- Carries a dummy landing radar under the side of a lander model. Indoors, three a year.
- Datum: the axis of a level resin cylinder, 94 mm in diameter with a 3 mm wall. The shelf is fixed to its lower outer side, where the wall has a 6.2 mm hole 55° below level.
- Below hangs the radar box, open at the top: 54 mm (from 48 to 102 mm out) by 112 mm along the cylinder, corners cut by 12 mm, walls 2 mm. Its rim is 47 mm below the axis.
- On top lies a bracket with a 3 mm peg, 4 mm long. The peg is 96 mm out and 24 mm along from the middle.
- Box and bracket weigh up to 60 g, with their common centre of mass about 90 mm out.
- A 78 mm sphere sits above, its underside 33 mm below the axis.

At 60 g, about 90 mm out, the load is 0.05 N m about the cylinder's axis. The shelf's own weight, about 70 g at 55 mm, adds 0.04 N m. Glue can carry these 0.09 N m if the seat is broad and the piece finds its own place. Saddle, shelf and locating steps are printed in resin as one piece.

The saddle follows the cylinder over about 30 mm of arc and 80 mm of length, with 0.1 mm left for the glue. A 6 mm peg enters the hole at 55° and fixes the position.

The shelf is 3 mm thick, and its top is 11 mm below the sphere. It overhangs the box by 1 mm all round, which covers the glued seam. Under it a 2 mm step fits inside the box's walls with 0.1 mm of clearance, so the box centres itself. A 3.2 mm hole through shelf and step, 5 mm in all, takes the bracket's peg.

The model, in CadQuery:

```python
"""Radar shelf."""

from math import atan, cos, degrees, radians, sin
import cadquery as cq

GLUE = 0.1  # bond line on each side of a glued seat
LEAD = 0.4
PEG_D = 6
SMALL_PEG_D = 3
SHELL = 3
BAY_D = 94
BAY_L = 108
BAY_R = BAY_D / 2
BOX_WALL = 2
RADAR_X, RADAR_W, RADAR_Z, RADAR_CORNER = (48, 102), 112, (-73, -47), 12
RADAR_SHELF_T = 3
OUTRIGGER_Y = 24


def way(up):
    """The unit vector in the XZ plane that rises by an angle from +x."""
    return cq.Vector(cos(radians(up)), 0, sin(radians(up)))


def socket(body, mouth, d):
    """A hole down through the body with a lead-in, for a glued peg of diameter d."""
    bore = d + 2 * GLUE
    return (
        body.copyWorkplane(cq.Workplane("XY", origin=mouth))
        .pushPoints([(0, 0)])
        .cskHole(bore, bore + LEAD, 2 * degrees(atan(0.5)))
    )


def bay_peg(up):
    root, tip = BAY_R + 1.5, BAY_R - SHELL - 1
    plane = cq.Plane(origin=way(up) * root, xDir=(0, 1, 0), normal=way(up) * -1)
    return cq.Workplane(plane).circle(PEG_D / 2).extrude(root - tip).faces(">Z").chamfer(LEAD)


def radar_plan(z, grow):
    (x0, x1), y, c = RADAR_X, RADAR_W / 2, RADAR_CORNER
    return (
        cq.Workplane("XY", origin=(0, 0, z))
        .polyline([
            (x0 + c, -y), (x1 - c, -y), (x1, c - y), (x1, y - c),
            (x1 - c, y), (x0 + c, y), (x0, y - c), (x0, c - y),
        ])
        .close()
        .offset2D(grow, "intersection")
    )


low, top = RADAR_Z[1], RADAR_Z[1] + RADAR_SHELF_T

saddle = (
    cq.Workplane("XZ")
    .polyline([(14, low), (RADAR_X[0] + 8, low), (RADAR_X[0] + 8, top), (38, -28), (14, -28)])
    .close()
    .extrude(40, both=True)
)
bay_seat = cq.Workplane("XZ").circle(BAY_R + GLUE).extrude(BAY_L, both=True)

shelf = (
    radar_plan(low, 1).extrude(RADAR_SHELF_T)
    .union(radar_plan(low, -BOX_WALL - GLUE).extrude(-2))
    .union(saddle)
)
shelf = socket(shelf, (RADAR_X[1] - 6, OUTRIGGER_Y, top), SMALL_PEG_D)
shelf = shelf.cut(bay_seat).union(bay_peg(-55))

result = shelf
```
